A floor-cleaning robot backs up a ramp into its dock and sometimes comes in askew. This part sits on the bay's left wall and steers it back onto its wheel tracks; the robot can push with 34 N. Measure x to the left from the dock's centre plane, y along the ramp toward the rear and z square to the ramp.

The wall is flat from y = -66 to 52, leans in by 1° and stands at x = 185.7 near two 2.5 mm holes at y = -34 and 28, z = 29. Screw heads bear outside it at x = 187.6. Below a level joint, which is 17 mm above the ramp at y = -65 and 8 mm at y = 48, the wall stands at x = 185.3 to 185.6; just above the joint it stands at 186. The robot is round and 175 mm to each side of centre; its lower edge is 12 mm above the ramp at x = 174.3. Toward the rear its underside steps up to 24 mm above the ramp. The step is a square shoulder that reaches out to x = 172.2 and faces the way the robot backs in. The wheel track ends at x = 149. Wet bristles sweep the part, and splashes of wash water reach it. We need 200,000 a year.

The robot should slide along this part without catching, and dirt shouldn't lodge behind it. I mould it in ABS as a hollow shell, 2.4 mm thick and open toward the wall, so that the mould opens straight sideways. Its back edge follows the wall 0.1 mm away, above and below the joint. A straight edge at x = 185.2 would stand up to 0.8 mm off the wall, and splashes would carry dirt into the hollow.

The face stands at x = 179.7, 4.7 mm from a centred robot's flank. It is 38 mm high, and its front end is rounded with 20 mm as seen from the side. From above, that end slopes at 20° to the wall, from about 1 mm thick at y = -64 up to the face and the cove, and on across the foot to y = 1. A square end would begin at x = 177, 12 mm above the ramp; a robot 7 mm off centre brings its shoulder in at 179, and would run into that end and stop. As it is, the robot's round flank meets the face first and brings the robot within about 10 mm of centre, so that the shoulder lands on the slope. Lower down, the face runs through a 12 mm cove into a 30° slope and ends 1.5 mm above the ramp at x = 160.7. That passes under a centred robot's lower edge with about 2.6 mm and stays 11.7 mm outside the wheel track. Sideways, the lower edge meets the cove after 2.8 mm. A 24 mm cove would leave only 0.6 mm. Mouldings as wide as the robot and the bay can vary by as much, and the robot would then jam between this part and its mirror image on the right wall. Behind the sloping front end, the outer rim is rounded with 2 mm.

Two 5 mm bosses reach back to the leaning wall and take 2.2 mm screws from outside, so no head shows in the bay.

The part in CadQuery (millimetres):

```python
"""Left cheek: the right one, mirrored. Here x runs to the right, so the finished part lies at negative x."""

import math
import cadquery as cq

DRAFT, LOW_DRAFT = 1, 0.6
SCREWS = {2.2: (1.85, 2.5, 5)}  # thread: pilot, clearance, boss


def lean(run, degrees=DRAFT):
    return run * math.tan(math.radians(degrees))


PITCH, RAMP_AT_0 = 4.5, 21  # the ramp's slope, and its height at y = 0
BASE_TOP = 33
BAY_HALF = 186
CHEEK_Y, CHEEK_HIGH, CHEEK_NOSE, CHEEK_THICK, CHEEK_COVE = (-64, 48), 38, 20, 5.5, 12  # along the ramp, and above it
CHEEK_TIP, CHEEK_LEAD = BAY_HALF - 1.5, 20  # x where the front end begins, and its slope to the wall as seen from above
CHEEK_FOOT, CHEEK_SLOPE = 19, 30  # how far it reaches out over the floor, and how steeply it meets it
CHEEK_BACK = BAY_HALF - 0.8  # the face is measured from here; the back edge follows the wall
CHEEK_SCREWS = [(-34, 29), (28, 29)]


def bay_x(z):
    return BAY_HALF - lean(z - BASE_TOP)


def cheek_body(by=0):
    """A round-ended plate on the wall whose face curves down into the floor; by sets it in."""
    (front, rear), top, low = CHEEK_Y, CHEEK_HIGH - by, CHEEK_HIGH - 2 * CHEEK_NOSE - 3 + by
    face, knee, reach = CHEEK_BACK - CHEEK_THICK + by, 1.5 + lean(CHEEK_FOOT, CHEEK_SLOPE) - 0.6 * by, 3 * CHEEK_FOOT
    outline = (
        cq.Sketch()
        .polygon([(front + by, low), (rear - by, low), (rear - by, top), (front + by, top), (front + by, low)])
        .vertices("<X")
        .fillet(CHEEK_NOSE - by)
        .reset()
        .vertices(">X and >Y")
        .fillet(8 - by)
        .reset()
    )
    plate = (
        cq.Workplane("YZ", origin=(BAY_HALF, 0, 0))
        .placeSketch(outline)
        .extrude(face - reach - BAY_HALF, taper=DRAFT)
    )
    foot = knee - lean(reach, CHEEK_SLOPE)
    section = (
        cq.Workplane("XZ", origin=(0, rear + 5, 0))
        .polyline([(face, top + 5), (face, knee), (face - reach, foot), (BAY_HALF + 1, foot), (BAY_HALF + 1, top + 5)])
        .close()
        .extrude(rear - front + 10)
        .edges(cq.NearestToPointSelector((face, (front + rear) / 2, knee)))
        .fillet(CHEEK_COVE + by)
    )
    return plate.intersect(section)


def cheek_lead(by=0):
    """Everything behind the sloping front end, which leads the robot's shoulder in; by sets it in."""
    at = lambda y: CHEEK_TIP + by / math.cos(math.radians(CHEEK_LEAD)) - lean(y - CHEEK_Y[0], CHEEK_LEAD)
    return (
        cq.Workplane("XY", origin=(0, 0, -20))
        .polyline([(at(-100), -100), (220, -100), (220, 100), (at(100), 100)])
        .close()
        .extrude(80)
    )


def cheek_room(gap=0.1):
    """The bay to within that gap of its wall, which steps out at the joint; in the ramp's frame."""
    low = BAY_HALF - 0.4 - lean(2) - gap  # just under the joint
    return (
        cq.Workplane("XZ")
        .polyline([
            (100, 0),
            (low - lean(BASE_TOP), 0),
            (low, BASE_TOP),
            (bay_x(BASE_TOP) - gap, BASE_TOP + 0.5),
            (bay_x(100) - gap, 100),
            (100, 100),
        ])
        .close()
        .extrude(100, both=True)
        .translate((0, 0, -RAMP_AT_0))
        .rotate((0, 0, 0), (1, 0, 0), -PITCH)
    )


def above(z, draft):
    """Everything above z at the wall, rising by the draft toward the foot's edge."""
    return (
        cq.Workplane("YZ", origin=(BAY_HALF, 0, 0))
        .center(0, (z + 60) / 2)
        .rect(200, 60 - z)
        .extrude(CHEEK_BACK - CHEEK_THICK - CHEEK_FOOT - BAY_HALF, taper=draft)
    )


def make_right_cheek():
    """In the ramp's frame. The pair steers a robot that comes in askew onto the wheel tracks."""
    face = CHEEK_BACK - CHEEK_THICK
    cheek = (
        cheek_body()
        .faces()
        .filter(lambda f: f.normalAt().x < -0.2)
        .edges()
        .filter(lambda e: e.Center().z > 30 or abs(e.Center().y) > 40)  # the rim, open along the floor
        .fillet(2)
        .intersect(cheek_lead())
        .cut(cheek_body(2.4).intersect(cheek_lead(2.4)).intersect(above(2.2, DRAFT)))
        .intersect(cheek_room())  # before the bosses, which touch the wall
        .intersect(above(0, LOW_DRAFT))
    )
    pilot, _, boss = SCREWS[2.2]
    pitch = math.radians(PITCH)
    for y, z in CHEEK_SCREWS:
        start = bay_x(RAMP_AT_0 + y * math.sin(pitch) + z * math.cos(pitch) + 2.5)
        high = start - (face + 1.5)
        deep = BAY_HALF - (face + 1.2)
        cheek = cheek.union(
            cq.Workplane(obj=cq.Solid.makeCone(
                boss / 2, boss / 2 + lean(high, LOW_DRAFT), high, cq.Vector(start, y, z), cq.Vector(-1, 0, 0)
            ))
        ).cut(
            cq.Workplane(obj=cq.Solid.makeCone(
                pilot / 2, pilot / 2 - lean(deep, 0.5), deep, cq.Vector(BAY_HALF, y, z), cq.Vector(-1, 0, 0)
            ))
        )
    return cheek


result = make_right_cheek().mirror("YZ")
```
